The electronics of a laboratory balance, about 3 W, sit in an upright tower that is open at the back and needs a removable cover which lets the heat out. The cover lies in a recess 165.6 mm wide, 194 mm high and 1.5 mm deep, on flanges with M3 threads at 77 mm either side of the centre line, 22 and 174.5 mm above the recess's lower edge; a connector plate adjoins below. Service staff take it off to reach the cable plugs, and 3,000 a year are needed.

A flat plate does this job, so I laser-cut it from 1.5 mm 5052-H32 and powder-coat it. The thickness matches the recess, and at 164.8 x 193.4 mm it drops in with 0.4 mm at each side.

Air should enter low and leave high. Two rows of slots lie 33.5 and 43.5 mm above the recess's lower edge and two more at 164.5 and 174.5 mm, 131 mm apart on average. Each row has three slots of 32 x 2.5 mm, so inlet and outlet have about 470 mm² each. The slots are narrow enough to keep fingers out.

Four 3.6 mm holes give the M3 screws 0.3 mm of play all round for the scatter between sawn tower and tapped flange.

The part in build123d (millimetres):

```python
"""Rear panel. Y points up, and the recess's lower edge lies at Y = 122.5; the face toward the flanges lies at Z = 0."""

from build123d import *

TOWER_TOP_Z = 316.5
REBATE_X = 82.8
REAR_SCREW_X = 77
PANEL_T = 1.5
PLATE_TOP_Z = 122.5
PANEL_SCREW_Z, VENT_Z, VENT_PITCH, VENT_SIZE = (144.5, 297), (156, 166, 287, 297), 50, (32, 2.5)
SIDES = (-1, 1)

with BuildPart() as panel:
    with BuildSketch():
        with Locations((0, PLATE_TOP_Z + 0.2)):
            RectangleRounded(2 * REBATE_X - 0.8, TOWER_TOP_Z - PLATE_TOP_Z - 0.6, 1, align=(Align.CENTER, Align.MIN))
        with Locations([(k * VENT_PITCH, z) for k in (-1, 0, 1) for z in VENT_Z]):
            SlotOverall(*VENT_SIZE, mode=Mode.SUBTRACT)
        with Locations([(s * REAR_SCREW_X, z) for s in SIDES for z in PANEL_SCREW_Z]):
            Circle(1.8, mode=Mode.SUBTRACT)
    extrude(amount=PANEL_T)

result = panel.part
```
